At each rear corner of a transport vehicle's frame a post stands on a side rail 30 mm wide and holds up a tie plate 382 mm above it; it may be up to 80 mm deep, fore and aft. Heights count from its foot: an axle plate meets the inner face at 38 to 46 mm, a bracket for a guide bearing at 271 to 279 mm, the side panel's M5 screws enter the outer face at 26, 210, 246 and 300 mm, 44.5 mm ahead of the rear face, and the rear cover's M5 screws enter the middle of the rear face at 108 and 274 mm. Hard braking bends the post fore and aft with 150 N m at its foot; 400 are needed a year, for left and right in equal number, for use in dry halls.

The rail sets the width at 30 mm, and the bending runs fore and aft, so I lay the depth that way: 60 x 30 x 3 tube in S235, sawn to 382 mm and welded. 150 N m on 7,100 mm³ gives 21 MPa, so stiffness and flat faces for the covers matter more than strength.

Covers come off for service, and the tube is closed, so every screw gets a blind rivet nut in a 7.1 mm hole. The side panel's four heights are drilled from both ends, which makes eight holes. The rear cover's two lie 83 mm either side of the middle and are symmetrical already. Turned end for end, the same post serves the other corner, and the shop keeps one part and one jig.

The model, in CadQuery:

```python
"""Rear post, as it stands at the left corner, about its middle: its foot is at z = -191, its outer face looks to +x and its rear face to +y. The constants count heights from the floor, where the foot is at 90."""

import cadquery as cq

SKIN = 1.5
TAIL_Y = 1486
TUBE_H, TUBE_W, TUBE_WALL = 60, 30, 3
RAIL_Z = 30                                  # the side rail's clearance above the floor
RAIL_TOP = RAIL_Z + TUBE_H
POST_TOP = 472
REAR_POST_Y = TAIL_Y - SKIN - TUBE_H / 2
POST_MID = (RAIL_TOP + POST_TOP) / 2
REAR_SCREW_Y, REAR_SCREW_ZS = 1440, (116, 300, 336)
KEEPER_Z = 390
COVER_SCREW_ZS = [POST_MID + k * 83 for k in (-1, 1)]
RIVET_HOLE = 7.1
SIDES = (1, -1)


def tube(plane, w, h, length, wall=TUBE_WALL):
    """Rectangular tube about the plane's origin."""
    outer = cq.Workplane(plane).box(w, h, length).edges("|Z").fillet(wall + 1)
    inner = cq.Workplane(plane).box(w - 2 * wall, h - 2 * wall, length).edges("|Z").fillet(1)
    return outer.cut(inner)


post = tube("XY", TUBE_W, TUBE_H, POST_TOP - RAIL_TOP)

rear_zs = sorted({k * (z - POST_MID) for z in (*REAR_SCREW_ZS, KEEPER_Z) for k in SIDES})
side_holes = (
    cq.Workplane("YZ", origin=(TUBE_W / 2, 0, 0))
    .pushPoints([(REAR_SCREW_Y - REAR_POST_Y, z) for z in rear_zs])
    .circle(RIVET_HOLE / 2)
    .extrude(-TUBE_WALL)
)
cover_holes = (
    cq.Workplane("XZ", origin=(0, TUBE_H / 2, 0))
    .pushPoints([(0, z - POST_MID) for z in COVER_SCREW_ZS])
    .circle(RIVET_HOLE / 2)
    .extrude(TUBE_WALL)
)

result = post.cut(side_holes).cut(cover_holes)
```
